Inside a vacuum's dust chamber, this part holds the bag's card collar over the air inlet. The bag drops in from above and must seal by itself.

Datum: the inlet's centre on the chamber's inner wall. The collar is a card 68 wide, 56 high and 3 thick, its top edge 26 above the centre. A foam ring on its back seals when squeezed to 4.5. On its front, the bag's neck is 48 across and must end up centred on the inlet.

Four M4 screws come through the wall from outside, at ±47 across and ±16 up and down; nobody can hold nuts inside. The bag's body starts 12 from the wall. Ribs stand 66 to either side, and the chamber's cover reaches down to 28 above the centre. The bag rests on a grid, so allow only 30 N for tugging. Dusty, dry; 2,000 a year.

The collar needs a flat pocket, open at the top, with a fixed depth. A hat section gives that from one strip: 1 mm DC01, laser cut, bent and zinc plated.

Depth decides the seal. Foam at 4.5 plus card at 3 puts the crown's inner face 7.5 from the wall, and its outer face at 8.5, still clear of the bag at 12. The pocket is 72 wide, so the card slides with 2 mm a side.

A slot 48.4 wide runs down from the top edge and ends in a half round about the inlet's centre. The neck drops into it, which stops the collar at the right height and centres it.

The flanges reach 55 to each side, clear of the ribs, and carry four M4 clinch nuts for the screws from outside. The top edge is level with the card at 26, 2 below the cover.

The part in build123d (millimetres):

```python
"""Collar holder. About the inlet's centre on the inner wall: y is up, and z points into the chamber. The bag's collar slides down behind its crown, which presses the collar's foam ring on the wall."""

from build123d import *

CLINCH_HOLE = {4: 5.4, 5: 6.4}
PORT_SCREWS = (94, 32)
PORT_GAP = 4.5
COLLAR, COLLAR_NECK, COLLAR_TOP, HOLDER = (68, 56, 3), 48, 26, (110, 64, 1)


def grid(wide, long, at=(0, 0)):
    """The four corners of a rectangle."""
    return [(at[0] + x * wide / 2, at[1] + y * long / 2) for y in (-1, 1) for x in (1, -1)]


def rod(d, low, high, at=(0, 0)):
    return Solid.make_cylinder(d / 2, high - low, Plane((*at, low)))


def folded(corners, thick, long):
    """Sheet whose middle runs through corners (x, z), bent at a radius of one thickness, long in y."""
    with BuildPart() as part:
        with BuildSketch(Plane.XZ):
            with BuildLine():
                FilletPolyline(*corners, radius=1.5 * thick)
            trace(line_width=thick)
        extrude(amount=long / 2, both=True)
    return part.part


def hat(inside, half, high, thick, long):
    """A hat section with its flanges on z = 0 and the outside of its crown at high."""
    side, foot, crown = (inside + thick) / 2, thick / 2, high - thick / 2
    return folded([(-half, foot), (-side, foot), (-side, crown), (side, crown), (side, foot), (half, foot)], thick, long)


def holes(spots, d, plane=Plane.XY):
    """Cuts through holes in the part being built."""
    add([plane * rod(d, -700, 700, spot) for spot in spots], mode=Mode.SUBTRACT)


def round_ends(part, x, radius):
    """Rounds the upright corners of a sheet's flanges that end at +-x."""
    fillet([edge for edge in part.edges().filter_by(Axis.Z) if abs(abs(edge.center().X) - x) < 0.01], radius)


HOLDER_HIGH = PORT_GAP + COLLAR[2] + HOLDER[2]

with BuildPart() as part:
    add(hat(COLLAR[0] + 4, HOLDER[0] / 2, HOLDER_HIGH, HOLDER[2], HOLDER[1]).moved(Pos(0, COLLAR_TOP - HOLDER[1] / 2)))
    round_ends(part, HOLDER[0] / 2, 4)
    with BuildSketch():
        SlotCenterPoint((0, COLLAR_TOP), (0, 0), COLLAR_NECK + 0.4)
    extrude(amount=HOLDER_HIGH, mode=Mode.SUBTRACT)
    holes(grid(*PORT_SCREWS), CLINCH_HOLE[4])

result = part.part
```
